Behind a toy robot's smoked visor, two eyes must glow evenly in red, green, blue or a mix, each from three small lamps on one flat circuit board. Measured from the point midway between the eyes, the black baffle in front has oval openings 16.8 mm wide and 18.1 high, centred 11 mm to each side, and two bosses for 2.3 mm screws 6.7 mm above and below, which end 1.2 mm in front of the board. Each eye also takes a stuck-on disc of black film, 14.4 mm across and 0.2 thick with a 2.5 mm hole as its pupil, which should look 15° outward and can't be creased; the visor's curved inner face lies close in front, and 50,000 sets a year are needed.

The lamps are separate points of colour, so each eye needs depth and a scattering wall to mix them. I make both eyes as one moulding in milky PC: two cups about 9.5 mm deep on a shared flange. One piece keeps the eyes level and needs only the two screws that also hold the board.

The flange is 1.2 mm thick and fills the gap between board and bosses. The cups have 1.2 mm walls, and their front is 1.0 mm thick under the film, thin enough for the pupil to shine. The rim round the film follows the visor 0.15 mm behind it.

Film bends one way only, so its seat is part of a cylinder of 25.8 mm radius, tilted 15° outward, with about 0.15 mm of room round the disc at the tightest. The outside narrows towards the front, so the lens enters the baffle from behind and leaves its mould.

The part in FreeCAD (millimetres):

```python
"""Eye lens. A milky cup over each eye's lamps: its white wall mixes their light, which leaves straight through the thin front.

The origin lies on the visor's outside, 1.5 mm below the point midway between the eyes; x runs to the robot's left, y up the face and z out of it."""

import math
import FreeCAD as App
import Part
from FreeCAD import Vector

RIB = 1.2  # ribs and inner walls
DRAFT = 1
RIB_R = RIB / 2
BOSS_R = 0.5
PLAY = 0.15  # between mouldings that go together or run
SIDES = (1, -1)  # left, right
SEAM_Z = 17
EGG = [
    (SEAM_Z, -51, 54.5, 30, 23, 3.8, 4.2),
    (40, -47, 54, 29.7, 23, 3.1, 4),
    (57, -49, 54, 28, 23, 1.5, 2.8),
    (70, -32, 52, 31, 21, 1.4, 2.6),
    (75.5, -15, 47.5, 30, 16, 4.5, 2.2),
    (91.5, -2, 35, 16.5, 12, 3, 1.8),
    (91.5, 17, 17, 0, 17, 2, 2),
]
PROW, PROW_Z, PROW_HIGH, PROW_HALF = 1, 59, 9, 10  # the ridge down the middle of chin and visor
FACE = App.Placement(Vector(0, -20.5, 74.5), App.Rotation(Vector(1, 0, 0), 38))  # square to the middle of the visor
VISOR_T = 1.2
FACE_SKIN = -VISOR_T - PLAY  # the front of baffle and eyes, measured from the visor's outside
EYE_X = 11
EYE_Y = 1.5
EYE_WIDE = 16.5
EYE_HIGH = 17.8
EYE_RING = 1.7
IRIS_D, IRIS_T, IRIS_PLAY = EYE_HIGH - 2 * EYE_RING, 0.2, 0.2
IRIS_R, IRIS_TILT, IRIS_SHIFT, IRIS_Z = 26, 15, 0.4, -2.8  # its seat is a barrel, which film takes without a crease; it looks outward, and its crown lies outboard of the ring's middle
EYE_BOARD_Z = -13.5
EYE_SCREW_Y = 6.7
EYE_SCREWS = [(0, EYE_Y + s * EYE_SCREW_Y) for s in SIDES]
CLEAR = 2.5


def taper(length, angle=DRAFT):
    return abs(length) * math.tan(math.radians(angle))


def section_point(row, angle):
    """A point of a level section; the angle runs from the nose round the left side to the tail."""
    z, nose, tail, half, widest, front, rear = row
    across, along = math.sin(angle), -math.cos(angle)
    fullness, reach = (rear, tail - widest) if along > 0 else (front, widest - nose)
    size = (abs(across) ** fullness + abs(along) ** fullness) ** (-1 / fullness)
    return Vector(half * across * size, widest + reach * along * size, z)


def section(point):
    """A closed section through point(angle), in a left and a right half."""
    step, count = 1e-4, 24
    angles = [math.pi * k / count for k in range(count + 1)]
    points = [point(a) for a in angles]
    ways = [(point(step) - points[0]) * (1 / step), (points[-1] - point(math.pi - step)) * (1 / step)]
    curve = Part.BSplineCurve()
    curve.interpolate(Points=points, Parameters=angles, InitialTangent=ways[0], FinalTangent=ways[1])
    left = curve.toShape()
    return Part.Wire([left, left.mirror(Vector(0, 0, 0), Vector(1, 0, 0))])


def egg_row(t):
    last = len(EGG) - 1
    return [sum(math.comb(last, k) * t**k * (1 - t) ** (last - k) * row[i] for k, row in enumerate(EGG)) for i in range(7)]


def egg(out=0.0):
    """The solid egg whose front is the visor's outside, grown by out."""
    def point(t, angle, level):
        here = section_point(egg_row(t), angle)
        around = section_point(egg_row(t), angle + 0.02) - section_point(egg_row(t), angle - 0.02)
        normal = around.cross(section_point(egg_row(t + 0.002), angle) - here)
        normal.normalize()
        p = here + normal * out
        ridge = PROW * math.exp(-(((here.z - PROW_Z) / PROW_HIGH) ** 2)) * max(0, 1 - p.x / PROW_HALF) ** 2 * (angle < math.pi / 2)
        return Vector(p.x * (0 < angle < math.pi), p.y - ridge, p.z if level is None else level)

    count, tip = 20, 0.985
    levels = {0: SEAM_Z, count: egg_row(tip)[0] + out}
    sections = [section(lambda a: point(tip * k / count, a, levels.get(k))) for k in range(count + 1)]
    return Part.makeLoft(sections, True, False, False, 8)


def rounded(solid, r):
    """A solid with a fillet round its highest face: cut out of a piece, it leaves a round inside corner."""
    top = max(solid.Faces, key=lambda f: f.CenterOfMass.z)
    return solid.makeFillet(r, top.Edges)


def stadium(half, y, r, z):
    return Part.Wire([
        Part.LineSegment(Vector(-half, y - r, z), Vector(half, y - r, z)).toShape(),
        Part.Arc(Vector(half, y - r, z), Vector(half + r, y, z), Vector(half, y + r, z)).toShape(),
        Part.LineSegment(Vector(half, y + r, z), Vector(-half, y + r, z)).toShape(),
        Part.Arc(Vector(-half, y + r, z), Vector(-half - r, y, z), Vector(-half, y - r, z)).toShape(),
    ])


def ellipse(center, half_wide, half_high):
    """An upright ellipse, higher than wide."""
    curve = Part.Ellipse(center + Vector(0, half_high, 0), center + Vector(-half_wide, 0, 0), center)
    return Part.Wire([curve.toShape()])


def barrel(side, sunk=0):
    """The cylinder that the face of an iris lies on, or one so far under it."""
    across, out = math.sin(math.radians(IRIS_TILT)), math.cos(math.radians(IRIS_TILT))
    pupil = Vector(side * (EYE_X + IRIS_SHIFT), EYE_Y, IRIS_Z)
    start = pupil - Vector(side * across, 0, out) * IRIS_R - Vector(0, EYE_HIGH, 0)
    return Part.makeCylinder(IRIS_R - sunk, 2 * EYE_HIGH, start, Vector(0, 1, 0))


def eye(side, inset):
    """An eye less inset, seen along the face's normal, from the board forward, with draft."""
    def oval(z):
        less = inset + math.copysign(taper(z - IRIS_Z, 2 * DRAFT), z - IRIS_Z)
        return ellipse(Vector(side * EYE_X, EYE_Y, z), EYE_WIDE / 2 - less, EYE_HIGH / 2 - less)

    return Part.makeLoft([oval(EYE_BOARD_Z), oval(0)], True, True)


def eye_outline(grow, z):
    return stadium(EYE_X - 0.6, EYE_Y, EYE_HIGH / 2 + 0.8 + grow, z)


face_egg = egg(FACE_SKIN).transformed(FACE.inverse().toMatrix())
flange_z = EYE_BOARD_Z + RIB

flange = Part.makeLoft([eye_outline(BOSS_R, EYE_BOARD_Z), eye_outline(BOSS_R - taper(RIB, 2 * DRAFT), flange_z)], True, True)
lens = flange.multiFuse([eye(s, 0).common(face_egg) for s in SIDES]).removeSplitter()

# the feet of the eyes on the flange
feet = [e for e in lens.Edges
        if abs(e.CenterOfMass.z - flange_z) < 0.01 and abs(abs(e.CenterOfMass.x) - EYE_X) < 1]
lens = lens.makeFillet(BOSS_R, feet)

for s in SIDES:
    lens = lens.cut(rounded(eye(s, RIB).common(barrel(s, IRIS_T + 1)), RIB_R))
    # the seat of the iris
    seat = Part.Face(ellipse(
        Vector(s * (EYE_X + IRIS_SHIFT / 2), EYE_Y, 0),
        IRIS_D / 2 * math.cos(math.radians(IRIS_TILT)) + IRIS_PLAY,
        IRIS_D / 2 + IRIS_PLAY,
    ))
    lens = lens.cut(seat.extrude(Vector(0, 0, EYE_BOARD_Z)).cut(barrel(s, IRIS_T)))

for x, y in EYE_SCREWS:
    lens = lens.cut(Part.makeCylinder(CLEAR / 2, RIB, Vector(x, y, EYE_BOARD_Z)))

result = lens
Part.show(result)
```
